Two door leaves of a food compartment meet at an upright gap, 3 mm wide and 349 mm tall, between plastic edges that are 3 mm thick. Something has to close that gap against draughts and crumbs when the doors are shut, and travel with one leaf when they open.

The door drive can spare only about 9 N to squeeze it. Kitchen steam and daily wiping are normal, and the piece should be easy to renew on site. One goes into each robot, 2,000 a year.

The 9 N decides the material. Spread over an edge of 349 × 3 mm it is less than 9 kPa, too little to squeeze a solid rubber strip but enough for soft foam.

I make the strip 4.2 mm wide for the 3 mm gap, so it is squeezed by 1.2 mm, over a quarter. That leaves contact even if the leaves hang a little unevenly. It is 4 mm deep and 348.5 mm long, so it ends just short of the leaf.

It is cut to length from self-adhesive strip, which needs no tool and no groove in the leaf. When it is worn or dirty, it is peeled off and a new one stuck on.

The model, in FreeCAD:

```python
"""Upper seal."""

import FreeCAD as App
import Part
from FreeCAD import Vector

COLUMN_ROWS = [
    (260, -188, 260, 188, 190, 85, 85, 85, 85),
    (275, -194, 275, 194, 190, 85, 85, 85, 85),
    (305, -197, 305, 197, 190, 85, 85, 85, 85),
    (882, -200, 882, 200, 190, 85, 85, 85, 85),
]
COLUMN_Z1 = COLUMN_ROWS[-1][0]
UPPER_LEAF = (531.5, COLUMN_Z1 - 1)
SEAL_W = 4.2
SEAL_DEPTH = 4
SEAL_Z = 285


def seal_length(leaf):
    return leaf[1] - max(leaf[0], SEAL_Z) - 1


leaf = UPPER_LEAF

seal = Part.makeBox(SEAL_DEPTH, SEAL_W, seal_length(leaf),
                    Vector(-SEAL_DEPTH / 2, -SEAL_W / 2, 0))
upright_edges = [e for e in seal.Edges if e.BoundBox.ZLength > seal_length(leaf) / 2]
seal = seal.makeFillet(0.5, upright_edges)

result = seal
Part.show(result)
```
